- Job: tie the front and back of a steel tube frame that carries a laboratory polishing rig.
- It fits square between 60 mm square tubes whose facing sides are 680 mm apart, with its top flush with the frame's lengthwise rails.
- On top of eight of them lies a deck plate or a cable duct, held by one M6 screw from above; the ninth stays free. The screw is on the member's centreline, 485 mm from its front end. The inside can't be reached once the frame is built, and nothing may stand proud of the top.
- Worst load: about 700 N downwards, 74 mm from the rear end, from a post on the deck.
- Splashes of water and slurry are likely.
- Nine are needed a year.

The load is small. At 74 mm from one end of a 680 mm span, 700 N makes 46 N·m, and a 60 x 60 x 3.2 mm tube sees about 3.7 MPa. Matching the frame's 60 mm size keeps the faces flush for welding, so I saw S235 square tube to 680 mm and coat it with the finished frame.

The wall is set by the screw. With no access inside, the M6 thread has to be a rivet nut, and with a plate lying on top it has to be the countersunk kind. Its 9 mm hole is sunk 1.25 mm, which leaves 1.95 mm of the 3.2 mm wall under the head. In a 2.3 mm wall only about 1 mm would be left.

All nine get the same hole, 145 mm from the middle. One drawing and one saw stop then serve both the deck and the duct. The ninth gets no rivet nut, and with its 9 mm hole open on top it would take in splashes and rust from inside. That one must be welded in with its hole underneath.

The part in FreeCAD (millimetres):

```python
"""Cross member. Its origin is its middle; z runs to the rear and x points up."""

import FreeCAD as App
import Part
from FreeCAD import Vector

LEFT = Vector(-1, 0, 0)
RIVET_NUT_D = 9
RIVET_NUT_SINK = 1.25
FRAME_W = 800
TUBE = 60
THICK_WALL = 3.2
TUBE_R = 6
MEMBER_L = FRAME_W - 2 * TUBE
DUCT_Y = 545


def rods(d, points, way, length):
    return [Part.makeCylinder(d / 2, length, p, way) for p in points]


def holes(shape, d, points, way, depth):
    """A tapped hole has its thread's major diameter."""
    return shape.cut(rods(d, points, way, depth))


def bores(shape, d, points, way, depth, lead=0.5):
    """Seats with a lead-in."""
    shape = holes(shape, d, points, way, depth)
    return shape.cut([Part.makeCone(d / 2 + lead, d / 2, lead, p, way) for p in points])


def rounded(w, d, r, z0, z1):
    box = Part.makeBox(w, d, z1 - z0, Vector(-w / 2, -d / 2, z0))
    corners = [e for e in box.Edges if abs(e.CenterOfMass.z - (z0 + z1) / 2) < 0.001]
    return box.makeFillet(r, corners)


def square_tube(size, wall, r, length):
    outside = rounded(size, size, r, -length / 2, length / 2)
    inside = rounded(size - 2 * wall, size - 2 * wall, r - wall, -length / 2, length / 2)
    return outside.cut(inside)


p = square_tube(TUBE, THICK_WALL, TUBE_R, MEMBER_L)
p = bores(p, RIVET_NUT_D, [Vector(TUBE / 2, 0, DUCT_Y - FRAME_W / 2)], LEFT, THICK_WALL, RIVET_NUT_SINK)

result = p.removeSplitter()
Part.show(result)
```
